The screw turns inside a linear actuator that raises a camera on a sewer crawler.

- Datum: the front face of a fixed web, 5 mm thick, with a 10.5 mm bore. Forward is toward the load.
- Thrust ball bearing on that face: bore 10, outside 18, height 5.5.
- Behind the web, an M10 x 1 nut, 8 mm long, keeps the screw from being pulled forward.
- Motor shaft: a 3 mm tang, from 14.5 to 9 mm behind the datum.
- Travelling nut: Tr12 x 3, 15 mm long. It starts 13.5 mm forward and travels 32 mm.
- The hollow rod round the screw has a 13 mm bore, which ends 66 mm forward when retracted.
- Thrust 1,300 N, peak 1,900, mostly pushing. Torque up to 3.4 N m.
- Dry gas, greased.
- 150 a year.

The thrust pushes the screw back toward the motor, so it needs a shoulder in front of the bearing. A collar 17.5 mm across and 2.5 mm thick sits there and passes the load through the bearing to the web.

I turn the whole screw in one piece from stainless 303, 77 mm long. The Tr12 thread is 50 mm long: 15 for the nut, 32 for its travel and 3 for the sloping ends. Retracted, the nut's first millimetre or so lies over such a slope, which leaves more than 13 mm engaged. The tip stays 3 mm short of the rod's blind end.

Between collar and thread a relief of 8.4 mm lets the threading tool run out. At the peak this neck sees 1,900 / 55 = 34 MPa in compression and 29 MPa in torsion, which is modest.

The rear end is M10 x 1, with a 3.1 mm slot 5.5 mm deep. The motor's tang floats in it, so thrust never reaches the gearhead.

The part in CadQuery (millimetres):

```python
"""Lead screw. Tr12 x 3, with M10 x 1 at the end that takes the motor's tang; z = 0 is the seat of its thrust bearing."""

import cadquery as cq

THRUST_AT = 138
COLLAR_END = 146
WEB_T = 5

collar = COLLAR_END - THRUST_AT
screw = (
    cq.Workplane("XZ")
    .polyline([
        (0, -14), (5 - 0.7, -14), (5, -14 + 0.7),
        (5, -WEB_T), (8.6 / 2, -WEB_T), (8.6 / 2, 1.5 - WEB_T), (4.98, 1.5 - WEB_T),
        (4.98, 5.5), (8.75, 5.5), (8.75, collar),
        (4.2, collar), (4.2, collar + 5), (6, collar + 6.8),
        (6, collar + 55 - 1.8), (6 - 1.8, collar + 55), (0, collar + 55),
    ])
    .close()
    .revolve(360, (0, 0), (0, 1))
)
slot = cq.Workplane("XY", origin=(0, 0, -14)).box(12, 3.1, 5.5, centered=(True, True, False))

result = screw.cut(slot)
```
